An arc chute over each pole of a 600 V switch needs two insulating sides, 36 mm apart, 3,600 a year. Measured from the switch shaft, each side holds six steel plates 2 mm thick by tabs 24 long, centred at 133 mm radius and leaning 9° to 29° toward the door in steps of 4°; a 2 mm gas baffle by a like tab 84 mm in front and 151 up, rising 35° to the back; and two 6 mm steel feet by tabs 8 long, one 39 mm behind and 143 up, the other 97 in front and 86 up, leaning 26°, where the opening blades push toward the door with some 425 N a side. A moulded base 46 mm behind has a groove 3 wide, 6.5 deep and 75 long from height 79, and a shield leaves room down to 75.5 mm and 123 forward.

Each side must stand beside an arc, locate nine tabs and pass the blades' blow to the base. GPO-3 laminate resists arcs and tracking. It is flat work, so 2 mm sheet is routed with no dedicated tool.

The slots for plates and baffle are 2.3 x 25.2 mm, and those for the feet 6.3 x 9.2. Each is 1.2 mm longer than its tab, because the cutter leaves 0.8 mm corners that the tab's square corners would otherwise hit. Between plates at least 6 mm of laminate remains.

At the front foot, 425 N on a tab 8 mm long and 2 mm of laminate gives 425 / 16 = 27 MPa. The blow is an estimate and needs a test.

A tongue 73 mm high enters the groove by 6 mm and keeps the side upright. The lower edge is at 76 mm, just above the shield. The top front corner is cut off at 35°, parallel to the baffle.

CAD program (build123d, mm):

```python
"""Cheek."""

from build123d import *

PLAY = 0.3
SHEET = 2
ROTOR_SWING = 26
BLADE_W = 32
BASE_Y = 46
BUFFER_L = 30
OFF_BUFFER_R = 120
CLIP_T = 6
CHUTE_SCREW_Z = 143
FOOT_TAB = 8
ARC_T = 2
ARC_R = 133
ARC_TAB = 24
ARC_ANGLES = range(9, 30, 4)
CHUTE_BOSS, TONGUE_Z = 4, (80, 153)
BAFFLE_ANGLE, BAFFLE_AT, OFF_BUFFER_AT = 35, (18, 172), (-BLADE_W / 2 - BUFFER_L, OFF_BUFFER_R)
CUT = Mode.SUBTRACT


def outline(points, radius=0):
    with BuildSketch() as shape:
        Polygon(*points, align=None)
        if radius:
            fillet(shape.vertices(), radius)
    return shape.sketch


def rect(x0, y0, x1, y1, radius=0):
    return outline([(x0, y0), (x1, y0), (x1, y1), (x0, y1)], radius)


with BuildPart() as cheek:
    with BuildSketch(Plane.YZ):
        add(outline([(BASE_Y, 76), (-115, 76), (-115, 140), (-55, 182), (BASE_Y, 182)], 2))
        add(rect(0, TONGUE_Z[0], BASE_Y + 6, TONGUE_Z[1], 1))
        with Locations(*[Rot(Z=a) * Pos(0, ARC_R) for a in ARC_ANGLES], Rot(Z=BAFFLE_ANGLE) * Pos(*BAFFLE_AT) * Rot(Z=90)):
            RectangleRounded(ARC_T + PLAY, ARC_TAB + 1.2, 0.8, mode=CUT)
        with Locations(Pos(BASE_Y - CHUTE_BOSS - CLIP_T / 2, CHUTE_SCREW_Z), Rot(Z=ROTOR_SWING) * Pos(*OFF_BUFFER_AT) * Pos(-CLIP_T / 2, 0)):
            RectangleRounded(CLIP_T + PLAY, FOOT_TAB + 1.2, 0.8, mode=CUT)
    extrude(amount=SHEET)

result = cheek.part
```
